In an outrunner motor for drones, this ring carries the magnets round the stator and closes their magnetic circuit. Heights are above the motor's foot plane.

- Fourteen arc magnets, 8 mm high, 4.7 mm wide, 0.35 g each, are bonded in from 8.8 to 16.8 mm. Their outer faces lie on a 30.96 mm circle. They must all sit at one height.
- The field at their faces is about 1 T.
- An aluminium cap closes the top. Its 32.05 mm spigot reaches from 20.5 down to 17 mm, and its rim above is 33.2 mm across. Below the spigot, its fingers reach down between the magnets to 15.5 mm, on a 30.9 mm circle. The joint must pass 0.31 N·m.
- The fixed motor base rises to 5 mm, and the ring must spin clear of it.
- 21,700 rpm; the lighter the better.
- Damp outdoor air.
- 12,000 a year.

The ring has to conduct flux, so it is mild steel. It is turned, which keeps its bores and outside true to one axis at 21,700 rpm, and nickel plated against damp.

Half of each pole's flux runs round the ring: 1 T × 4.7 / 2 = 2.35 T·mm. Behind the magnets the wall is 1.5 mm, which gives about 1.6 T. A 1 mm wall would need 2.35 T, and mild steel saturates near 2 T. Beyond the magnets 1 mm is enough, so both rims are bored out to 32 mm to save weight.

The upper 32 mm bore takes the cap's spigot with 0.05 mm of press. Under the magnets a 0.8 mm lip stands in to 30.4 mm and sets them all at 8.8 mm.

At speed each magnet pushes outward with 0.00035 × 0.0149 × 2272² = 27 N. It presses into the ring, so the bond isn't pulled. The ring ends at 6 mm, 1 mm above the base.

The part in CadQuery (millimetres):

```python
"""Flux ring."""

import cadquery as cq

BELL_D, RING_BORE = 34, 32
BAND_BORE, BAND_RAMP = 31, 0.5  # behind the magnets the ring is thicker, and carries their flux under 1.7 T
RING_LIP_D, RING_LIP_T = 30.4, 0.8  # the magnets stand on this lip
RING_Z, RING_TOP, RING_BEVEL = 6, 20.5, 0.6
MAGNET_Z = 8.8
SKIRT_Z = 17
LEAD_IN = 0.3

RING_PROFILE = [(RING_BORE / 2, RING_Z), (BELL_D / 2 - RING_BEVEL, RING_Z), (BELL_D / 2, RING_Z + RING_BEVEL), (BELL_D / 2, RING_TOP - LEAD_IN), (BELL_D / 2 - LEAD_IN, RING_TOP),
                (RING_BORE / 2 + 0.2, RING_TOP), (RING_BORE / 2, RING_TOP - LEAD_IN), (RING_BORE / 2, SKIRT_Z), (BAND_BORE / 2, SKIRT_Z - BAND_RAMP), (BAND_BORE / 2, MAGNET_Z),
                (RING_LIP_D / 2, MAGNET_Z), (RING_LIP_D / 2, MAGNET_Z - RING_LIP_T), (RING_BORE / 2, MAGNET_Z - RING_LIP_T)]

ring = cq.Workplane("XZ").polyline(RING_PROFILE).close().revolve(360, (0, 0, 0), (0, 1, 0))

result = ring
```
